- Joins a machine leg to its lift: two guide rods and a push rod above, the hip housing below.
- Datum: lift axis in the top face; x fore and aft, y across.
- Guide rods: 30 mm, at y = ±150, with M10 threads in their ends.
- Push rod: held through a flexure on the axis, with a 60 mm flange below, four M6 screws on a 46 mm circle, a 24 mm centring step and a 20 mm collar that stands up through the head.
- Hip housing: 200 x 140 mm, its top edges 30 mm under the datum. M8 threads at x = ±92.5, y = ±38; 6 mm dowels at x = ±92.5, y = 0.
- Three cables enter the housing through M16 x 1.5 glands.
- Load: 3,900 N up or 1,600 N down on the axis; 351 N fore and aft, 835 mm below.
- Room: 260 x 400 x 100 mm. Two a year.

The rods, the flexure and the housing must stand true to each other, so this is one block of 6061 with its sockets and dowel holes milled in one set-up.

The housing's top edges leave a roof of 30 mm. I sink the rods 20 mm into it, in 30.03 mm sockets, and 10 mm remains for the M10 screws to pull against. Thrust hardly matters: across the 185 mm between the housing's walls, 3,900 N bends a strip 140 mm wide, less the 24 mm hole, by 3,900 x 185 / 4 / 17,400 = 10 MPa.

Stiffness between the rods matters more. An 8 mm skirt, 50 mm deep, makes the section about 3.6 times as stiff as the roof alone, and hides the top of the housing with 2 mm to spare at front and rear. Hollowing from below brings the block from 16.6 to about 7.2 kg, which the lift must accelerate. The M8 heads sink into counterbores. Black anodised.

The model, in build123d:

```python
"""Head."""

import math
from typing import NamedTuple
from build123d import *

UP, DOWN = (0, 0, 1), (0, 0, -1)
PITCH = {3: 0.5, 4: 0.7, 5: 0.8, 6: 1, 8: 1.25, 10: 1.5, 12: 1.75}  # ISO 261 coarse threads
CORE = {3: 2.5, 4: 3.3, 5: 4.2, 6: 5, 8: 6.8, 10: 8.5, 12: 10.2}
LEAD_IN = 0.5  # chamfer on shaft ends, spigots and seats
DOWEL_D = 6
DOWEL_FIT = DOWEL_D + 0.03


class Holes(NamedTuple):
    """Equal holes that start at the given points and run along way."""
    at: list
    way: tuple
    d: float
    depth: float
    kind: str = "plain"  # plain, tap or ream
    blind: bool = False
    head: tuple = ()  # counterbore: diameter, depth
    sink: float = 0  # countersink diameter
    fine: float = 0  # pitch of a fine thread

    @property
    def pitch(self):
        return self.fine or PITCH[self.d]

    @property
    def core(self):
        return self.d - self.fine if self.fine else CORE[self.d]


def polar(r, angle, centre=(0, 0)):
    return centre[0] + r * math.cos(math.radians(angle)), centre[1] + r * math.sin(math.radians(angle))


def ring(pcd, count, z, start=0, centre=(0, 0)):
    return [(*polar(pcd / 2, start + 360 * k / count, centre), z) for k in range(count)]


def grid(xs, ys, z):
    return [(x, y, z) for x in xs for y in ys]


def on(points, z):
    return [(p[0], p[1], z) for p in points]


def both(v):
    return -v, v


GUIDE_Y = 150
ROD_D = 30
ROD_SOCKET, ROD_SEAT = 20, ROD_D + 0.03
HEAD_L, HEAD_W, HEAD_H, HEAD_R = 220, 350, 80, 6
HEAD_ROOF, HEAD_WALL, HEAD_POCKET_R = 30, 8, 12
HOUSING_L = 200
HIP_WALL_T = 15
WALL_X, WALL_GAUGE = (HOUSING_L - HIP_WALL_T) / 2, 38
HEAD_SCREWS = Holes(grid(both(WALL_X), both(WALL_GAUGE), 0), DOWN, 9, HEAD_ROOF, head=(14, 9))
HEAD_DOWELS = Holes(grid(both(WALL_X), [0], 0), DOWN, DOWEL_FIT, HEAD_ROOF, "ream")
HEAD_RODS = Holes(grid([0], both(GUIDE_Y), 0), DOWN, 11, HEAD_ROOF)
HEAD_GLANDS = Holes([(60, -28, 0), (60, 22, 0), (-62, 20, 0)], DOWN, 16, HEAD_ROOF, "tap", fine=1.5)
FLEXURE_T = 10
FLEXURE_PCD = 46
FLEXURE_SEAT = 24
FLEXURE_SCREWS = Holes(ring(FLEXURE_PCD, 4, -FLEXURE_T, 45), UP, 6.6, FLEXURE_T)
HEAD_HOLES = [HEAD_SCREWS, HEAD_DOWELS, HEAD_RODS, HEAD_GLANDS, Holes(on(FLEXURE_SCREWS.at, -HEAD_ROOF), UP, 6, 17, "tap", True)]
HIGH = (Align.CENTER, Align.CENTER, Align.MAX)


def mouths(holes, inward=0):
    """A place at the mouth of each hole, with z pointing out of it."""
    way = Vector(holes.way)
    return [Plane(Vector(p) + way * inward, z_dir=-way).location for p in holes.at]


def drill(*sets):
    for holes in sets:
        with Locations(*mouths(holes, -1)):
            past = 1 if holes.blind else 1.5
            Cylinder(holes.d / 2, holes.depth + past, align=HIGH, mode=Mode.SUBTRACT)
            if holes.blind and holes.kind == "tap":
                Cylinder(holes.core / 2, holes.depth + 1 + 2 * holes.pitch, align=HIGH, mode=Mode.SUBTRACT)
            if holes.blind and holes.kind == "ream":
                Cylinder(holes.d / 2 - 0.1, holes.depth + 1.6, align=HIGH, mode=Mode.SUBTRACT)
            if holes.head:
                Cylinder(holes.head[0] / 2, holes.head[1] + 1, align=HIGH, mode=Mode.SUBTRACT)
            if holes.sink:
                Cone(1, holes.sink / 2 + 1, holes.sink / 2, align=HIGH, mode=Mode.SUBTRACT)


def pocket(d, z0, z1, at=(0, 0), lead=0):
    """A round seat from its mouth at z0 to z1, with a lead-in."""
    with Locations(Plane((*at, z0), z_dir=UP if z0 > z1 else DOWN)):
        Cylinder(d / 2, abs(z1 - z0), align=HIGH, mode=Mode.SUBTRACT)
        if lead:
            Cone(d / 2, d / 2 + lead, lead, align=HIGH, mode=Mode.SUBTRACT)


with BuildPart() as piece:
    with BuildSketch():
        RectangleRounded(HEAD_L, HEAD_W, HEAD_R)
    extrude(amount=-HEAD_H)
    with BuildSketch(Plane.XY.offset(-HEAD_ROOF)):
        RectangleRounded(HEAD_L - 2 * HEAD_WALL, HEAD_W - 2 * HEAD_WALL, HEAD_POCKET_R)
    extrude(amount=HEAD_ROOF - HEAD_H, mode=Mode.SUBTRACT)
    for y in both(GUIDE_Y):
        pocket(ROD_SEAT, 0, -ROD_SOCKET, (0, y), LEAD_IN)
    pocket(FLEXURE_SEAT, 0, -HEAD_ROOF)
    drill(*HEAD_HOLES)

result = piece.part
```
